Cut yarn ends are cleared from a knotting machine by a small toothed disc. A belt drives it from the main shaft, and this is the pulley on that shaft.

Requirements:
- Turn the disc at the shaft's own speed, up to 600 rpm. The disc's pulley measures 22 mm to the middle of the belt, and its axis is 109 mm away.
- Belt: round polyurethane, 3 mm.
- Shaft: 12 mm, with a 4 mm key whose top stands 7.5 mm from the axis.
- Place: 7.7 mm of shaft between two cams. The belt runs 2.2 mm from the left end of that space.
- A nut clamps all pieces on the shaft end to end, so this one must fill its space.
- The load is slight: the disc only flicks loose thread.
- 300 a year.

Equal speed means equal pulleys, so the belt's centre line runs on 22 mm here too. The rim is 22 mm in diameter with a half-round groove of 1.5 mm radius, and half of the belt lies in it.

The rim is 4.4 mm wide with the groove in its middle, at 2.2 mm. That puts the belt in its plane and leaves 0.7 mm of rim on each side. Behind it a 19 mm hub continues to 7.7 mm and fills the space between the cams.

Belt and disc load it lightly, so 6061-T6 aluminium is enough, and it turns quickly from bar. The bore is 12 mm with a 4 mm keyway up to 7.8 mm from the axis. Under the groove the radius is 9.5 mm, so about 1.5 mm of metal remains at the keyway's corners. A deeper groove would eat into that.

The part in CadQuery (millimetres):

```python
"""Pulley."""

import cadquery as cq

CAMSHAFT_D = 12
KEY_W = 4
KEY_TOP = CAMSHAFT_D / 2 + 1.8
CAM_HUB_D = 19
BELT_X = 59.5
BELT_D = 3
PULLEY_D = 22
PULLEY_W = 4.4
PULLEY_X = BELT_X - 2.2
HUB_LENGTH = 65 - PULLEY_X  # each hub reaches the next piece


def keyway():
    """The DIN 6885 keyway of the 12 H7 bore."""
    return cq.Workplane("XY").rect(KEY_TOP, KEY_W, centered=(False, True)).extrude(HUB_LENGTH)


def belt_groove(z):
    return (
        cq.Workplane("XZ")
        .moveTo(PULLEY_D / 2, z)
        .circle(BELT_D / 2)
        .revolve(360, (0, 0), (0, 1))
    )


def make_pulley():
    return (
        cq.Workplane("XY")
        .circle(PULLEY_D / 2)
        .extrude(PULLEY_W)
        .union(cq.Workplane("XY").circle(CAM_HUB_D / 2).extrude(HUB_LENGTH))
        .cut(belt_groove(BELT_X - PULLEY_X))
        .cut(cq.Workplane("XY").circle(CAMSHAFT_D / 2).extrude(HUB_LENGTH))
        .cut(keyway())
    )


result = make_pulley()
```
